- Ties a rear levelling foot of a tall, narrow machine to the building's floor, so that a sideways push can't tip it. Each machine has two.
- Datum: the foot's axis and the floor.
- Foot: M12 stud with a 17 mm hexagon, whose top is always 28 mm above the floor; levelling moves the cabinet along the stud. The foot's base is 60 mm across and swivels on a ball.
- Floor anchor: M10, 62 mm behind the foot's axis.
- Cabinet: its underside is about 70 mm up, and its rear face 39 mm behind the foot's axis. The anchor is tightened from behind.
- Load: the machine weighs 932 N with its controller, and is pushed with 186 N at 1.212 m. Tipping about the feet on one side, 0.40 m from the others, lifts this foot with (186 x 1.212 - 932 x 0.20) / 0.40, about 100 N.
- Wet laboratory floor.
- 400 a year.

The bracket grips the stud, not the foot's base, because a pull on the base would have to pass through its ball joint. It lies on the hexagon, under a nut. That face stays 28 mm above the floor however the cabinet is levelled, so a fixed step of 28 mm always fits.

It is laser-cut from 4 mm stainless 304, which stands a wet floor, and bent twice. The upright part is 33 mm behind the foot's axis and clears the 60 mm base by 3 mm. The toe brings the anchor out behind the cabinet, within reach of a spanner.

A lift of 100 N at 62 mm bends the toe with 6,200 N·mm. Beside the 11 mm hole, 39 mm of the 50 mm width remain: 6,200 / (39 x 4² / 6) = 60 MPa, against a yield point near 210 MPa. A 2 mm sheet would reach 240 MPa and bend.

The stud's hole is 13.5 mm. Both holes lie on the middle line, so one part fits either foot.

The part in build123d (millimetres):

```python
"""Anchor bracket. Clamped on a rear foot's hexagon; its toe is bolted to the floor behind the cabinet. z = 0 is the hexagon's top, 28 above the floor, on the foot's axis; y runs to the rear"""

from build123d import *

CLEAR = {3: 3.4, 4: 4.5, 5: 5.5, 6: 6.6, 8: 9, 10: 11, 12: 13.5}
FOOT_M = 12  # thread diameter, M
FOOT_H = 28  # height from the floor to the hexagon's top
ANCHOR_W, ANCHOR_T, ANCHOR_STEP, ANCHOR_REACH, ANCHOR_RIM = 50, 4, 35, 62, 16  # brackets from the rear feet to two M10 floor anchors
Z = Vector(0, 0, 1)


def profile(*points, plane=Plane.XY):
    """A closed outline; a third number rounds that corner."""
    with BuildSketch(plane) as outline:
        with BuildLine():
            Polyline([p[:2] for p in points], close=True)
        make_face()
        for p in points:
            if len(p) > 2:
                fillet(outline.vertices().sort_by_distance((p[0], p[1], 0))[0], p[2])
    return outline.sketch


def folded(line, thickness, radius, plane=Plane.XY):
    """The section of bent sheet about its middle line, with that inside radius."""
    line = [Vector(p) for p in line]
    ways = [(b - a).normalized() for a, b in zip(line, line[1:])]
    sides = {1: [], -1: []}
    for p, before, after in zip(line, ways[:1] + ways, ways + ways[-1:]):
        mitre, turn = Z.cross(before + after) / (1 + before.dot(after)), before.cross(after).Z
        for side, edge in sides.items():
            q = p + mitre * (side * thickness / 2)
            edge.append((q.X, q.Y, radius + thickness * (turn * side < 0)) if abs(turn) > 0.01 else (q.X, q.Y))
    return profile(*sides[-1], *reversed(sides[1]), plane=plane)


def pierce(d, *places):
    with Locations(*places):
        Hole(d / 2)


top, toe = ANCHOR_T / 2, ANCHOR_T / 2 - FOOT_H
with BuildPart() as bracket:
    extrude(folded([(-ANCHOR_RIM, top), (ANCHOR_STEP, top), (ANCHOR_STEP, toe), (ANCHOR_REACH + ANCHOR_RIM, toe)], ANCHOR_T, ANCHOR_T, Plane.YZ), ANCHOR_W / 2, both=True)
    pierce(CLEAR[FOOT_M], (0, 0))
    pierce(CLEAR[10], (0, ANCHOR_REACH))

result = bracket.part
```
